- Collects the current at the minus end of a battery and takes it to a circuit board.
- Datum: the outer cell nearest the board, in the middle row; x toward the board, y up.
- Four cells in parallel, 21.6 mm across, at x = 0 and -21.9, y = 0 and 21.9. Each is reached through a 15 mm window in the cell holder.
- Neighbouring cells on the same 21.9 mm grid are at other voltages, and so are their plates, which reach 6 mm from their cells' centres.
- The cell holder has a 9.1 mm post midway between the four cells, which locates the plate.
- Board: 1.6 mm thick, back face at x = 13.8, with a slot 13 x 1 mm at y = 0 for the connection. The slot's 1 mm runs from 0.7 mm short of the cells' ends to 0.3 mm beyond them.
- Current: 29 A in hover, 96 A in bursts.
- Needed: 120 a year.

Copper carries the current in a foil thin enough to weld through, and laser cutting suits 120 flat pieces. I choose 0.3 mm.

The body is a 33.9 mm square that reaches 6 mm past each cell's centre. That covers the weld spots and leaves 9.9 mm to the neighbouring plates. A 9.7 mm hole fits round the holder's post.

A tab 12 mm wide runs straight on to the board, so no wire is needed for the flight current. It ends at x = 17, which is 1.5 mm proud of the board's front, enough to solder.

The tab's section is 12 x 0.3 = 3.6 mm²: 8 A/mm² in hover and 27 in bursts. Its last 10 mm has about 48 microohms and makes 0.4 W at 96 A.

Corners are rounded to 2 mm so that they don't cut the insulation.

The part in CadQuery (millimetres):

```python
"""Minus bus plate. The origin is the middle of the battery's block of 8 x 3 cells, on the cells' ends; the brief's datum cell is at x = 76.65, y = 0."""

import cadquery as cq

CELL_D = 21.6
CELL_COLUMNS = 8
CELL_ROWS = 3
BARRIER = (12, 70, 0.3)
CELL_PITCH = CELL_D + BARRIER[2]
BUS = 0.3
BUS_MARGIN = 6
HOLDER_POST = 9.1
BUS_TAB = 0.5


def cell_spot(column, row):
    return (column - (CELL_COLUMNS - 1) / 2) * CELL_PITCH, (row - (CELL_ROWS - 1) / 2) * CELL_PITCH


POST_GRID = [cell_spot(column + 0.5, row + 0.5) for column in range(CELL_COLUMNS - 1) for row in range(CELL_ROWS - 1)]


def bus_plate(*patches):
    """Over patches of cells (first column, last column, first row, last row), with holes for the holder's posts."""
    plate = cq.Workplane("XY")
    for first, last, low, high in patches:
        plate = plate.union(
            cq.Workplane("XY")
            .moveTo(*cell_spot((first + last) / 2, (low + high) / 2))
            .rect((last - first) * CELL_PITCH + 2 * BUS_MARGIN, (high - low) * CELL_PITCH + 2 * BUS_MARGIN)
            .extrude(BUS)
        )
    posts = cq.Workplane("XY").pushPoints(POST_GRID).circle(HOLDER_POST / 2 + 0.3).extrude(BUS)
    return plate.edges("|Z").fillet(2).cut(posts)


result = bus_plate((6, 7, 1, 2), (7, 7 + BUS_TAB, 1, 1))
```
